- Upper of two hidden hinges for a sweeper's side door, a curved 3 mm ABS panel. The lower one is 370 mm below.
- Datum: the vertical pivot axis, which lies behind the fixed nose panel, ahead of the door.
- Pivot: an 8 mm shoulder screw, shoulder 12 mm long, standing on a steel lug.
- Nose panel's rear edge: 60 mm behind the pivot and 51 mm outboard. Its weather strip reaches 87 mm from the pivot.
- Door's inner face: about 56 mm outboard at 94 mm behind the pivot, and about 80 mm outboard at 300 mm behind.
- A frame post begins 140 mm behind the pivot.
- The door opens 75° and must not touch the nose.
- Load: 100 N pressed down on the open door's far edge, 640 mm from the pivot.
- Outdoors; 400 a year.

The pivot hides behind the nose, so a straight arm would strike the panel's edge as the door opens. This hinge is a gooseneck. Its arc has a 95 mm inside radius about the pivot and passes the weather strip with 8 mm to spare. At 115 mm outside it stays 25 mm short of the post.

The spoke from pivot to arc points 88° away from the nose panel's edge. Opening by 75° leaves 13°, enough for half the spoke's width: the panel's edge stays nearly 5 mm clear. The weather strip's lip reaches 11 mm further back, and at full opening the spoke presses about 1 mm into it; the lip is soft sponge and gives way.

The 100 N makes 64 N m, which the two hinges take as a pair of 173 N forces. At 115 mm that bends the neck with 20 N m. A section 20 mm wide and 10 mm thick sees 30 MPa, and up to 35 MPa more from the 100 N itself. The plate is 5052-H32 aluminium, which yields at about 190 MPa, nearly three times the sum of 65 MPa.

The pad follows the door's curve for 206 mm and is bonded there. All of it lies in one plane, so it is laser-cut from 10 mm plate. Turned over, the same piece fits the other door.

The model, in build123d:

```python
"""Upper door hinge, for the left door. X points forward, Z outboard and Y down; the pivot axis is at X 900, Z 318, and Y 0 is the middle of the plate."""

import functools
import math
from build123d import *

WALL = 3
BOND = 0.15
RIB = 6
PLAN = [(1038, 0), (1034, 100), (1024, 200), (1003, 285), (960, 350), (900, 383), (840, 398), (740, 412), (550, 424), (300, 428),
        (0, 426), (-190, 419), (-285, 407), (-340, 370), (-360, 300), (-366, 150), (-367, 0)]  # half of the outline at the belt line
LEAN_X = 300  # leaning sections turn about this x
HULL_ROWS = [(400, 0, -367, 1039, 428), (560, 0, -367, 1025, 429), (720, 0, -366, 1008, 425), (880, 0, -364, 988, 416), (1050, 0, -361, 963, 399), (1230, 0, -356, 932, 373)]
DOOR_PIVOT = (900, 318)
DOOR_HINGES = (572, 942)
NECK_T = 10
UP, DOWN, FRONT, BACK, LEFT, RIGHT = (Vector(v) for v in ((0, 0, 1), (0, 0, -1), (1, 0, 0), (-1, 0, 0), (0, 1, 0), (0, -1, 0)))
CUT = Mode.SUBTRACT


def whole(plan):
    """Both halves of a plan, from the tail round to the tail."""
    return [(x, -y) for x, y in plan[:0:-1]] + plan


def ring(plan, z, lean, tail, nose, half):
    """The points of one section: the plan, stretched from tail to nose and to its half width, leaning nose down."""
    x0, x1, y1 = plan[-1][0], plan[0][0], max(y for _, y in plan)
    spots = [(tail + (x - x0) * (nose - tail) / (x1 - x0), y * half / y1) for x, y in whole(plan)]
    return [Vector(x, y, z + (LEAN_X - x) * math.tan(math.radians(lean))) for x, y in spots]


def skin(plan, rows, wall, crowned):
    """A smooth solid through the rows; with a wall, the room inside it, open below and (unless crowned) above."""
    knots = [0]
    for a, b in zip(whole(plan), whole(plan)[1:]):
        knots.append(knots[-1] + math.dist(a, b))
    rings = [ring(plan, *row) for row in rows]
    lofted = lambda: Solid.make_loft([Wire([Edge.make_spline(r, [RIGHT * (r[1] - r[0]).length / knots[1]] * 2, False, knots, False)]) for r in rings])
    if wall:
        flank = lofted().faces().filter_by(GeomType.BSPLINE)[0]
        rings = [[p - flank.normal_at(p) * wall for p in r] for r in rings]
        for k, rise in ((0, -2), (-1, -wall if crowned else 2)):
            z, lean = rows[k][:2]
            rings[k] = [Vector(p.X, p.Y, z + rise + (LEAN_X - p.X) * math.tan(math.radians(lean))) for p in rings[k]]
    return lofted()


@functools.cache
def hull(wall=0):
    return skin(PLAN, HULL_ROWS, wall, False)


def outline(corners):
    """A polygon of corners (u, v), or (u, v, radius) where one is rounded."""
    turns_left = sum(a[0] * b[1] - a[1] * b[0] for a, b in zip(corners, [*corners[1:], corners[0]])) > 0
    with BuildSketch() as sketch:
        Polygon(*[c[:2] for c in corners[::1 if turns_left else -1]], align=None)
        for c in corners:
            if len(c) > 2 and c[2]:
                fillet(sketch.vertices().sort_by_distance((c[0], c[1], 0))[0], c[2])
    return sketch.sketch


def lobes(*circles):
    """The outline that a string takes round circles (u, v, radius), listed anticlockwise."""
    with BuildSketch() as sketch:
        corners = []
        for a, b in zip(circles, [*circles[1:], circles[0]]):
            out = math.atan2(b[1] - a[1], b[0] - a[0]) - math.acos((a[2] - b[2]) / math.dist(a[:2], b[:2]))
            corners += [(c[0] + c[2] * math.cos(out), c[1] + c[2] * math.sin(out)) for c in (a, b)]
        with BuildLine():
            for k, circle in enumerate([*circles[1:], circles[0]]):
                run = Line(corners[2 * k], corners[2 * k + 1])
                TangentArc(run @ 1, corners[(2 * k + 2) % len(corners)], tangent=run % 1)
        make_face()
    return sketch.sketch


def polar(r, angle, about=(0, 0)):
    return about[0] + r * math.cos(math.radians(angle)), about[1] + r * math.sin(math.radians(angle))


def pierce(d, spots, plane=Plane.XZ, length=2000):
    """Round holes square to the plane."""
    with Locations(*[plane * Pos(*spot) for spot in spots]):
        Cylinder(d / 2, length, mode=CUT)


def rib(body, place, shape, t=RIB, tight=-1, mode=Mode.ADD):
    """A flat rib, trimmed to the inside of an outer body; tight is the side of it (its own y) on which that room is smaller."""
    room = Plane(place).to_local_coords(body(WALL + BOND))
    face = (Plane.XZ.offset(-tight * t / 2) * (outline(shape) if isinstance(shape, list) else shape)) & room
    return extrude(face.faces(), t, dir=RIGHT * tight, mode=mode)


def level(z):
    """Where a plate lies whose sketch is the plan (x, y)."""
    return Location((0, 0, z), (-90, 0, 0))


z = DOOR_HINGES[1]
pivot = DOOR_PIVOT
radius = 95
width = 20
reach = 228
pad = [(600, 386), (700, 366), (806, 342), (806, 500), (600, 500)]

with BuildSketch() as neck:
    with Locations(pivot):
        Circle(radius + width)
        Circle(radius, mode=CUT)
    Polygon(pivot, polar(400, 100, pivot), polar(400, 170, pivot), polar(400, reach, pivot), align=None, mode=Mode.INTERSECT)
    add(lobes((*pivot, 11), (*polar(radius + width / 2, reach, pivot), width / 2 + 1)))
    add(outline(pad))
with BuildPart() as part:
    rib(hull, level(z), neck.sketch, NECK_T)
    pierce(8.3, [pivot])

result = part.part
```
